Springs push this ring piston onto a brake's discs, and oil at up to 207 bar lifts it off. 80 a year.

Stations run outward from the housing's foot. The aluminium housing has a 49 mm bore from 12 to 37, then 55 mm to 51. Oil enters at 38.5. The discs' top face is at 26 when new and sinks 2 mm with wear. Three 4 mm pins stand round the discs on a 44 mm circle, up to 28. A splined hub, 24 mm across, ends at 24.5, and an 11.6 mm motor shaft passes through the middle.

Eight springs, 10 mm outside and 16 mm long as fitted, press with 1.78 kN in all. They stand on a 31.6 mm circle against a fixed cover at 48.5. The piston must lift 0.7 mm, and stay free from -55 to +70 °C.

The two bores make an annulus of 490 mm². Lifting the springs by 0.7 mm takes about 2.2 kN, so 45 bar releases the brake.

I turn the piston from 42CrMo4. The housing shrinks more than steel in the cold, so the piston has 0.1 mm of play in both bores. At -55 °C, 55 × 75 × 11.5e-6 = 0.05 mm of it is lost and 0.05 mm is left. Each land has a groove for a 2 mm O-ring and a back-up ring on the side away from the oil.

Wear sets the steps. The nose is 39 mm across to pass inside the pins, and the wider land starts 2 mm above them. The shoulder also stands 2 mm off the housing's step. A 25 mm recess under the nose clears the hub as the piston sinks.

Eight flat-bottomed pockets, 10.5 mm wide and 15.3 mm deep, house the springs, with 1.9 mm of wall left to the nearer seal groove. The piston's top stops 0.7 mm under the cover, which limits the lift.

The model, in CadQuery:

```python
"""Brake piston."""

import cadquery as cq

DISC, STEEL_DISCS = 2, 4
STEEL_DISC_BORE = 25
FRICTION_DISC_D = 39
DISC_PIN_LENGTH = 22
DISC_PIN_IN = 6
STACK = DISC * (2 * STEEL_DISCS - 1)
BACK_UP = 1.2
SEAL_CORD = 2


def groove_end(start):
    return start + 1.35 * SEAL_CORD + BACK_UP + 0.2


BRAKE_LENGTH = 51
BRAKE_STACK_AT, BRAKE_LIFT, BRAKE_WEAR, BRAKE_STEP = 12, 0.7, 2, 37
SMALL_SEAL_ROOT, SMALL_SEAL_BORE, SMALL_SEAL_START = 46, 49, 31.5
LARGE_SEAL_ROOT, LARGE_SEAL_BORE, LARGE_SEAL_START = 52, 55, 42.2
BRAKE_COVER_PILOT = 2.5
PINS_TOP, PISTON_TOP = BRAKE_STACK_AT - DISC_PIN_IN + DISC_PIN_LENGTH, BRAKE_LENGTH - BRAKE_COVER_PILOT - BRAKE_LIFT
PISTON_PLAY = 0.1  # the steel piston stays free when the aluminium housing shrinks in the cold
PISTON_START = BRAKE_STACK_AT + STACK
PISTON_BORE = 16
PISTON_EDGE = 0.3
SPRING_CIRCLE_R, SPRINGS = 15.8, 8
SPRING_POCKET = 10.5
SPRING_SEAT = 32.5

small_r = (SMALL_SEAL_BORE - PISTON_PLAY) / 2
large_r = (LARGE_SEAL_BORE - PISTON_PLAY) / 2
step_at = BRAKE_STEP + BRAKE_WEAR


def is_outer_corner(edge):
    """The square outer corners: the lands, the bore and the lower face, but not the foot of the step."""
    z, r = edge.Center().z, edge.radius()
    if abs(z - PISTON_START) < 1e-3:
        return True
    if abs(r - small_r) < 1e-3:
        return abs(z - step_at) > 1e-3
    return abs(r - large_r) < 1e-3 or abs(r - PISTON_BORE / 2) < 1e-3


# The turned piece, with its square outer corners broken
piston = (
    cq.Workplane("XZ")
    .polyline([
        (STEEL_DISC_BORE / 2, PISTON_START),
        (FRICTION_DISC_D / 2, PISTON_START),
        (FRICTION_DISC_D / 2, PINS_TOP + BRAKE_WEAR),
        (small_r, PINS_TOP + BRAKE_WEAR),
        (small_r, SMALL_SEAL_START),
        (SMALL_SEAL_ROOT / 2, SMALL_SEAL_START),
        (SMALL_SEAL_ROOT / 2, groove_end(SMALL_SEAL_START)),
        (small_r, groove_end(SMALL_SEAL_START)),
        (small_r, step_at),
        (large_r, step_at),
        (large_r, LARGE_SEAL_START),
        (LARGE_SEAL_ROOT / 2, LARGE_SEAL_START),
        (LARGE_SEAL_ROOT / 2, groove_end(LARGE_SEAL_START)),
        (large_r, groove_end(LARGE_SEAL_START)),
        (large_r, PISTON_TOP),
        (PISTON_BORE / 2, PISTON_TOP),
        (PISTON_BORE / 2, 27.5),
        (STEEL_DISC_BORE / 2, 27.5),
    ])
    .close()
    .revolve(360, (0, 0, 0), (0, 1, 0))
    .edges("%CIRCLE")
    .filter(is_outer_corner)
    .chamfer(PISTON_EDGE)
)

# Spring pockets, open at the top
pockets = (
    cq.Workplane("XY", origin=(0, 0, SPRING_SEAT))
    .polarArray(SPRING_CIRCLE_R, 0, 360, SPRINGS)
    .circle(SPRING_POCKET / 2)
    .extrude(BRAKE_LENGTH - SPRING_SEAT)
)

result = piston.cut(pockets)
```
